This part joins a drone's motor to the end of its carbon arm. 800 a year, used in spray. Datum: rotor axis and tube axis; x outward, z up.

- Tube: 55 h9, wall 2, ending at x 35. A lamp's plug inside it has a cross hole for an 8 mm pin at x 18. The tube's drain, underneath at x −26, stays open.
- Motor: 134 mm base seated at z 38. M5 threads at x ±24, y ±38, screwed from below; drains at y ±37. Its central 46.98 mm bore is free for 6 mm. A 17.5 mm screw head hangs 4.5 mm below the seat and turns, with a 30 mm washer above it in the bore.
- Plug cover: M4 at x −90, y ±27, on the same level.
- Nozzle block: underneath at z −46, M3 at x −38 and −13, y ±8.
- Loads: 760 N up, 52 N m of motor torque, 110 N m of tilting in fast turns.

The mount has to grip a thin carbon tube firmly without crushing it, so it is a split sleeve milled from 6061-T6 with a plate on top. The sleeve runs from x −58 to 35. Two M5 screws below the tube close its 2 mm slit.

Friction alone should not hold the tilting moment. An 8 mm pin at x 18 crosses sleeve, tube and lamp; 110 N m would put 2 kN on each of its ends. An 11 mm gap at x −26 parts the sleeve into two bands that clamp separately, and leaves the tube's drain open.

The plate is 9 mm thick. It widens from 72 to 88 mm under the motor, so that the M5 screws go in beside the 62 mm sleeve. A 46.9 mm ring, 5.8 mm high, centres the motor, and a 20 mm well, 6 mm deep, clears the hanging screw head. Threads for plug cover and nozzle block are cut straight into the metal.

CAD program (CadQuery, mm):

```python
"""Motor mount."""

import cadquery as cq

ARM_D = 55
SOCKET_R = 31
CROSS_PIN = 8
CLAMP_THREAD = 15
SLIT_W = 2
MOUNT_X, MOUNT_PLATE_X, MOUNT_W, MOUNT_UNDER, MOUNT_TOP, MOUNT_KEEL, MOUNT_KEEL_W = (-58, 35), -100, 72, 29, 38, -46, 30
MOUNT_FLARE_X, MOUNT_FLARE_W, MOUNT_WELL = (-60, -32), 88, (20, 6)  # the plate widens for the motor's screws, which go in from below beside the sleeve
MOUNT_PIN_X, MOUNT_SCREW_X, MOUNT_SCREW_Z, MOUNT_GAP_X, MOUNT_GAP_W, MOUNT_GAP_TOP = 18, (-49, 6), -37, -26, 11, 17
HOOD_SCREW = (-90, 27)
BEARING_D = 47
BEARING_Z = (44, 82)
BEARING_SEAT = BEARING_D - 0.02
BASE_SCREW = (24, 38)
LIP_D = 42
BASE_DRAIN_Y = 37
BLOCK_SCREW_X = (-38, -13)
BLOCK_SCREW_Y = 8
LEAD_IN = 0.5
COARSE = {3: 0.5, 4: 0.7, 5: 0.8, 6: 1, 8: 1.25, 10: 1.5}
CLEAR = {3: 3.4, 4: 4.5, 5: 5.5, 6: 6.6, 8: 9}
BOTH = (1, -1)


def drill(plane, origin, points, d, depth):
    """Cylinders from the points of a plane, along its normal."""
    return cq.Workplane(plane, origin=origin).pushPoints(points).circle(d / 2).extrude(depth)


PILOT_D, PILOT_TOP = BEARING_SEAT - 0.08, BEARING_Z[0] - 0.2

r = SOCKET_R
length = MOUNT_X[1] - MOUNT_X[0]
thickness = MOUNT_TOP - MOUNT_UNDER

sleeve = (
    cq.Workplane("YZ", origin=(MOUNT_X[0], 0, 0))
    .polyline([(r, MOUNT_UNDER), (-r, MOUNT_UNDER), (-r, -13), (-MOUNT_KEEL_W / 2, MOUNT_KEEL), (MOUNT_KEEL_W / 2, MOUNT_KEEL), (r, -13)])
    .close()
    .extrude(length)
    .edges("|X").edges("<<Z[1]").fillet(30)
)

side = [(MOUNT_PLATE_X, MOUNT_W / 2), (MOUNT_FLARE_X[0], MOUNT_W / 2), (MOUNT_FLARE_X[1], MOUNT_FLARE_W / 2), (MOUNT_X[1], MOUNT_FLARE_W / 2)]
plate = (
    cq.Workplane("XY", origin=(0, 0, MOUNT_UNDER))
    .polyline(side + [(x, -y) for x, y in side[::-1]])
    .close()
    .extrude(thickness)
    .edges("|Z").edges(">>X[1] or >>X[2]").fillet(30)
    .edges("|Z").edges("<X or >X").fillet(4)
)

# centres the motor
pilot = (
    cq.Workplane("XZ")
    .polyline([(LIP_D / 2, MOUNT_TOP), (PILOT_D / 2, MOUNT_TOP), (PILOT_D / 2, PILOT_TOP - LEAD_IN), (PILOT_D / 2 - LEAD_IN, PILOT_TOP), (LIP_D / 2, PILOT_TOP)])
    .close()
    .revolve(360, (0, 0, 0), (0, 1, 0))
)

# parts the sleeve into two bands
gap = (
    cq.Workplane("XZ")
    .center(MOUNT_GAP_X, (2 * MOUNT_KEEL + MOUNT_GAP_TOP) / 2)
    .rect(MOUNT_GAP_W, MOUNT_GAP_TOP - 2 * MOUNT_KEEL)
    .extrude(r, both=True)
    .edges("|Y").fillet(5.2)
)
slit = cq.Workplane("XY").box(length, SLIT_W, -MOUNT_KEEL).translate((sum(MOUNT_X) / 2, 0, MOUNT_KEEL / 2))

# arm tube 55 H8
bore_r = (ARM_D + 0.04) / 2
bore = (
    cq.Workplane("XY")
    .polyline([(MOUNT_X[0], 0), (MOUNT_X[1], 0), (MOUNT_X[1], bore_r + 2 * LEAD_IN), (MOUNT_X[1] - 2 * LEAD_IN, bore_r), (MOUNT_X[0], bore_r)])
    .close()
    .revolve(360, (0, 0, 0), (1, 0, 0))
)

mount = sleeve.union(plate).union(pilot).cut(gap).cut(slit).cut(bore)

# cross pin and sight holes
mount = mount.cut(drill("XZ", (0, r, 0), [(MOUNT_PIN_X, 0)], CROSS_PIN, 2 * r))
mount = mount.cut(drill("XZ", (0, r, 0), [(-8, 0)], 4, 2 * r))

# Screws across a slit from +y: room for the head and a clear hole; in the far half, room for the tip and the thread.
head_y = 11
clamp = [(x, MOUNT_SCREW_Z) for x in MOUNT_SCREW_X]
mount = (
    mount
    .cut(drill("XZ", (0, r, 0), clamp, 9.5, r - head_y))
    .cut(drill("XZ", (0, head_y, 0), clamp, CLEAR[5], head_y - SLIT_W / 2))
    .cut(drill("XZ", (0, -CLAMP_THREAD, 0), clamp, 5 + 2, r - CLAMP_THREAD))
    .cut(drill("XZ", (0, -SLIT_W / 2, 0), clamp, 5, CLAMP_THREAD - SLIT_W / 2))
)

# lead hood
under = (0, 0, MOUNT_UNDER)
mount = mount.cut(drill("XY", under, [(HOOD_SCREW[0], s * HOOD_SCREW[1]) for s in BOTH], 4, thickness))

# motor and drains
base = [(a * BASE_SCREW[0], b * BASE_SCREW[1]) for a in BOTH for b in BOTH]
drains = [(0, s * BASE_DRAIN_Y) for s in BOTH]
mount = mount.cut(drill("XY", under, base + drains, CLEAR[5], thickness))

# room for the bell screw
well_d, well_depth = MOUNT_WELL
mount = mount.cut(drill("XY", (0, 0, MOUNT_TOP - well_depth), [(0, 0)], well_d, well_depth))

# nozzle block
keel = (0, 0, MOUNT_KEEL)
block = [(x, s * BLOCK_SCREW_Y) for x in BLOCK_SCREW_X for s in BOTH]
mount = (
    mount
    .cut(drill("XY", keel, block, 3, 9))
    .cut(drill("XY", keel, block, 3 - COARSE[3], 9 + 3 * COARSE[3]))
)

result = mount
```
